A pinion sits on a 35 mm motor shaft and has to be held hard against the shaft's shoulder. This piece goes between the pinion's free end and the head of an M12 screw, class 12.9, that is drawn to 55 kN in the shaft's end.

Take the pinion's end face as zero. The shaft stops 1 mm below it, and its shoulder is 43 mm across. The pinion's bore is 35 mm with a 0.5 mm chamfer, and its tooth roots are at 64 mm. Its keyway, 10 mm wide and reaching 20.8 mm from the axis, runs out through the end face. The screw's head is 18 mm across and 12 high. Other gears pass 24 mm above the face, and the head must clear them.

The clamped joint should carry the motor's 72 N m peak by friction, in both directions, in grease. 4,000 a year.

The plate has to bridge a 35 mm bore under 55 kN without dishing, in little height. At 8 mm thick it brings the screw's head to 20 mm and leaves 4 mm to the passing gears.

A diameter of 44 mm rests on the pinion well inside the tooth roots. Between the chamfers, and less the keyway, that ring is about 400 mm², so the pressure is near 140 MPa. Under the screw's head there are only about 100 mm², or 550 MPa, which would crush mild steel. The plate is therefore 42CrMo4, hardened to 45 HRC. I estimate that the edge of its hole starts to yield near 60 kN, and that the whole plate dishes at 187 kN, both still to be tested.

At the shaft's shoulder, with 0.10 for greased steel, the clamp holds about 55,000 × 0.10 × 0.0195 = 107 N m, 1.5 times the peak.

It is a plain disc with a 13 mm hole, turned from bar, then hardened and blackened.

CAD program (CadQuery, mm):

```python
"""J1 end plate."""

import cadquery as cq

LEAD = 0.5
END_PLATE_GAUGE = 8

result = (
    cq.Workplane("XY")
    .circle(44 / 2)
    .circle(13 / 2)
    .extrude(END_PLATE_GAUGE)
    .faces("|Z")
    .edges()
    .chamfer(LEAD)
)
```
